This pin joins an actuator's rod to the levers that raise a mower's deck. Measured inward from the outer lever's outside face, the first 6 mm lever fills 0 to 6 mm and the second 27 to 33. The rod's eye, 20 mm wide with a 10 mm bore, sits between them.

The levers have slots, 10.3 mm wide, that give the pin 12 mm of free travel. It must slide there and turn in the eye without ever being clamped, and it must not work loose. There is 17 mm of free room outside the levers and 30 mm inside. You can fit it from the outside only.

The actuator pushes with 1,500 N. The pin lives behind an open window in the body, so it gets wet. We need 600 a year.

The pin must be locked on its own shoulder, not against the levers. Its shank is 9.9 mm across and 33.4 long, 0.4 more than the 33 mm fork. An M8 end follows, with a 2 mm thread relief. A washer and locknut draw up to the shoulder there, and the pin stays free to slide.

The outer end has a 34 mm head, 6 mm thick. It bears on the lever well to both sides of the 10.3 mm slot. The pin is free in the eye and the slots, so with a plain round head nothing would stop it from turning with the locknut as it is tightened. The head's outer face therefore has a 6 mm hexagon socket, 4 mm deep, and a key through the window holds the pin from outside.

With the whole push at mid-span between the levers' middles, 27 mm apart, bending is 1,500 x 27 / 4 = 10 N m, or 106 MPa. C45 has ample margin. I turn and thread it on the bar, then face the head and broach its socket in a second set-up. The pin is zinc-plated, 5 µm thick, and greased; only the head's rim and outer face are painted, with the socket plugged so that its key still fits. On the shank, 0.05 mm of paint a side would fill the 0.1 mm that it has in the eye.

The part in OpenSCAD (millimetres):

```openscad
// Clevis pin.

$fn = 96;

EYE_PIN = 10;
LEVER_T = 6;
FORK = 21;
CLEVIS_GRIP = FORK + 2 * LEVER_T + 0.4;
CLEVIS_HEAD = 34;
CLEVIS_HEAD_T = 6;
STUD_L = 13;
CLEVIS_KEY = 6;  // hexagon socket in the head; a key holds the pin while the locknut is tightened
CLEVIS_KEY_DEPTH = 4;
eps = 0.01;

// A disc or shank from z = 0, chamfered by bottom and top.
module turned(d, h, bottom = 0, top = 0) {
    rotate_extrude()
        polygon(concat(
            [[0, 0]],
            bottom > 0 ? [[d / 2 - bottom, 0], [d / 2, bottom]] : [[d / 2, 0]],
            top > 0 ? [[d / 2, h - top], [d / 2 - top, h]] : [[d / 2, h]],
            [[0, h]]
        ));
}

// An M8 end with its thread relief, from a shoulder at z = 0.
module stud_end() {
    translate([0, 0, -eps])
        cylinder(d = 6.2, h = 2 + 2 * eps);
    translate([0, 0, 2])
        turned(8, STUD_L - 2, top = 1);
}

difference() {
    union() {
        translate([0, 0, -CLEVIS_HEAD_T])
            turned(CLEVIS_HEAD, CLEVIS_HEAD_T, bottom = 1.5, top = 0.5);
        translate([0, 0, -eps])
            cylinder(d = EYE_PIN - 0.1, h = CLEVIS_GRIP + eps);
        translate([0, 0, CLEVIS_GRIP])
            stud_end();
    }
    translate([0, 0, -CLEVIS_HEAD_T - eps])
        cylinder(r = CLEVIS_KEY / 2 / cos(30), h = CLEVIS_KEY_DEPTH + eps, $fn = 6);
}
```
